- Output spindle of a robot wrist: carries the tool and turns it.
- Datum: wrist centre, z along the spindle. The tool face lies at z = 85.
- Tool side to ISO 9409-1-40-4-M6: 50 mm spigot, 25 mm centring bore, four M6 on a 40 mm circle, a 6 mm dowel at 20 mm radius. The tool's screws reach in 8 mm.
- Two angular contact bearings, 17 x 35 x 10, from z = 24 and z = 54. A 20 mm spacer holds their inner rings apart. Inner ring faces end at 22.4 mm diameter.
- Shaft seal 30 x 42 x 6, from z = 66. The fixed housing ends at z = 72.
- Drive gear: 12 mm hexagon bore, z = 13 to 23, clamped by an M6 screw; a 1 mm shim behind it.
- Zero mark: the housing has one on its -x side. The flange's rim carries its partner, in line with it when the axis stands at 0.
- Load: 12 kg, centred up to 280 mm ahead of the tool face; 40 N·m peak torque.
- 400 a year, in dusty shops.

The standard fixes the tool face, and the bearings fix the shaft. One turned piece in 42CrMo4 joins them, so no joint can slip or run out of true.

Bending is worst in the 17 mm journal. At the front bearing the load bends it with 118 × 0.306 = 36 N·m, which gives about 75 MPa. The 40 N·m torque adds 41.5 MPa of shear, and together they come to √(75² + 3 × 41.5²) = 104 MPa. The torque itself is worst in the rear hexagon, which the screw's hole weakens. Taken as a 12 mm round with a 6 mm hole, it bears 16 × 40,000 × 12 / (π × (12⁴ − 6⁴)) = 126 MPa of shear, which counts as √3 × 126 = 218 MPa. Both are well within this steel, so strength asks for no hardening.

A 22 mm shoulder, 1 mm long, bears on the inner ring only. The shaft then grows to 30 mm for the seal, with a 20° cone over which the lip climbs on. This land does need hardening: tempered 42CrMo4 has only about 30 HRC, and dust under the lip would wear a groove into it. It must be induction-hardened to 55 HRC and plunge-ground. The 50 mm disc starts at z = 74, 2 mm clear of the housing. It is 11 mm thick, so the M6 threads run right through and still exceed the screws' 8 mm.

The rear hexagon takes the gear's torque without a key. It ends 0.4 mm short of the gear's face, so the screw clamps the whole stack. The journal is ground, and a wheel can't leave a sharp corner. So the journal meets the 22 mm shoulder in a 0.2 mm radius, which stays under the inner ring's 0.3 mm chamfer.

The part in FreeCAD (millimetres):

```python
"""Tool flange."""

import math
import FreeCAD as App
import Part
from FreeCAD import Vector


class Bolts:
    """A set of screws. The heads point along way and bear at seat; the tapped piece begins at face."""
    def __init__(self, m, length, way, seat, face, points):
        self.m, self.length, self.way = m, length, way
        self.seat, self.face, self.points = seat, face, points


class Ring:
    """A bearing, seal or spacer."""
    def __init__(self, bore, outside, width):
        self.bore, self.outside, self.width = bore, outside, width


def polar(radius, angle, centre=(0, 0)):
    return centre[0] + radius * math.cos(math.radians(angle)), centre[1] + radius * math.sin(math.radians(angle))


def circle_of(diameter, count, start=0, centre=(0, 0)):
    return tuple(polar(diameter / 2, start + 360 * k / count, centre) for k in range(count))


FLANGE_X = 85
LEAD_IN = 0.5  # chamfer at each seat and shaft end
SEAL_LEAD, SEAL_LEAD_ANGLE = 0.8, 20  # the cone over which a seal's lip climbs on to its shaft
TIGHT = 0.011  # an m5 journal, over the bore of its bearing; outer rings are a push fit
PITCH = {3: 0.5, 4: 0.7, 5: 0.8, 6: 1, 8: 1.25, 10: 1.5, 12: 1.75, 16: 2, 20: 2.5}
B7003 = Ring(17, 35, 10)
WASHERS = {"Pinion washer": Ring(8.4, 30, 2), "Mitre washer": Ring(6.4, 18, 1.6), "Keeper washer": Ring(4.3, 12, 1)}
MARK_D, MARK_DEPTH = 4, 2.5  # zero marks: the two across a joint line up when its axis stands at 0
NOSE_FRONT = 72
FLANGE_SEAL = Ring(30, 42, 6)
MITRE_FLATS = 12
MITRE_FRONT = 13
MITRE_BACK = 23
NIP = 0.4
JOURNAL_RADIUS = 0.2  # left by the grinding wheel at the shoulder; it stays under the bearing's 0.3 chamfer
MITRE_BOLT = Bolts(6, 12, "-Z", MITRE_FRONT - WASHERS["Mitre washer"].width, MITRE_FRONT + NIP, ((0, 0),))
TOOL_BOLTS = Bolts(6, 30, "+Z", FLANGE_X + 22, FLANGE_X, circle_of(40, 4, 45))  # ISO 9409-1-40-4-M6: 50 spigot, 25 bore, 6 dowel
TOOL_DOWEL = (0, 20)
WAYS = {"+Z": Vector(0, 0, 1), "-Z": Vector(0, 0, -1)}


def turned_body():
    """The shaft and flange, with the seal's lead-in and the tool's seat."""
    journal = (B7003.bore + TIGHT) / 2
    seal = FLANGE_SEAL.bore / 2
    seal_end = 65 + round(SEAL_LEAD / math.tan(math.radians(SEAL_LEAD_ANGLE)), 1)
    start, back = MITRE_BACK + NIP, NOSE_FRONT + 2
    profile = [
        (journal + JOURNAL_RADIUS, 64),
        (11, 64),
        (11, 65),
        (seal - SEAL_LEAD, 65),
        (seal, seal_end),
        (seal, back),
        (25, back),
        (25, FLANGE_X - LEAD_IN),
        (25 - LEAD_IN, FLANGE_X),
        (12.5 + LEAD_IN, FLANGE_X),
        (12.5, FLANGE_X - LEAD_IN),
        (12.5, FLANGE_X - 6),
        (0, FLANGE_X - 6),
        (0, start),
        (journal - LEAD_IN, start),
        (journal, start + LEAD_IN),
        (journal, 64 - JOURNAL_RADIUS),
    ]
    points = [Vector(r, 0, z) for r, z in profile]
    # the corner between journal and shoulder
    inset = JOURNAL_RADIUS * (1 - math.sqrt(0.5))
    arc = Part.Arc(points[-1], Vector(journal + inset, 0, 64 - inset), points[0]).toShape()
    lines = [Part.LineSegment(a, b).toShape() for a, b in zip(points, points[1:])]
    face = Part.Face(Part.Wire(lines + [arc]))
    return face.revolve(Vector(0, 0, 0), Vector(0, 0, 1), 360)


def zero_mark(place, into):
    r = MARK_D / 2
    return [Part.makeCylinder(r, MARK_DEPTH + 1, place - into, into),
            Part.makeCone(r, 0, r * math.tan(math.radians(31)), place + into * MARK_DEPTH, into)]


def thread_depth(bolts):
    return bolts.length - abs(bolts.seat - bolts.face) + 1.5 * PITCH[bolts.m]


def tapped_holes(bolts, through=0):
    """Threads at the major diameter: through a wall of that thickness, or blind, with the tap drill's run-out."""
    r, core, depth = bolts.m / 2, (bolts.m - PITCH[bolts.m]) / 2, thread_depth(bolts)
    drilled = depth + 2 * PITCH[bolts.m]
    into = WAYS[bolts.way] * -1
    holes = []
    for x, y in bolts.points:
        mouth = Vector(x, y, bolts.face)
        holes.append(Part.makeCylinder(r, through or depth, mouth, into))
        if not through:
            holes.append(Part.makeCylinder(core, drilled - depth, mouth + into * depth, into))
            holes.append(Part.makeCone(core, 0, core * math.tan(math.radians(20)), mouth + into * drilled, into))
    return holes


def hexagon(flats):
    return circle_of(flats / math.cos(math.pi / 6), 6)


def mitre_seat():
    """The hexagon that a mitre gear is pressed on."""
    corners = [Vector(x, y, MITRE_BOLT.face) for x, y in hexagon(MITRE_FLATS + TIGHT)]
    face = Part.Face(Part.makePolygon(corners + corners[:1]))
    return face.extrude(Vector(0, 0, MITRE_BACK + 1 - MITRE_BOLT.face))


part = turned_body().fuse(mitre_seat()).removeSplitter()

cuts = zero_mark(Vector(-25, 0, 79), Vector(1, 0, 0))
cuts += tapped_holes(TOOL_BOLTS, FLANGE_X - NOSE_FRONT - 2)
cuts.append(Part.makeCylinder(3, FLANGE_X - NOSE_FRONT - 2, Vector(*TOOL_DOWEL, NOSE_FRONT + 2)))
cuts += tapped_holes(MITRE_BOLT)
for tool in cuts:
    part = part.cut(tool)

result = part.removeSplitter()
Part.show(result)
```
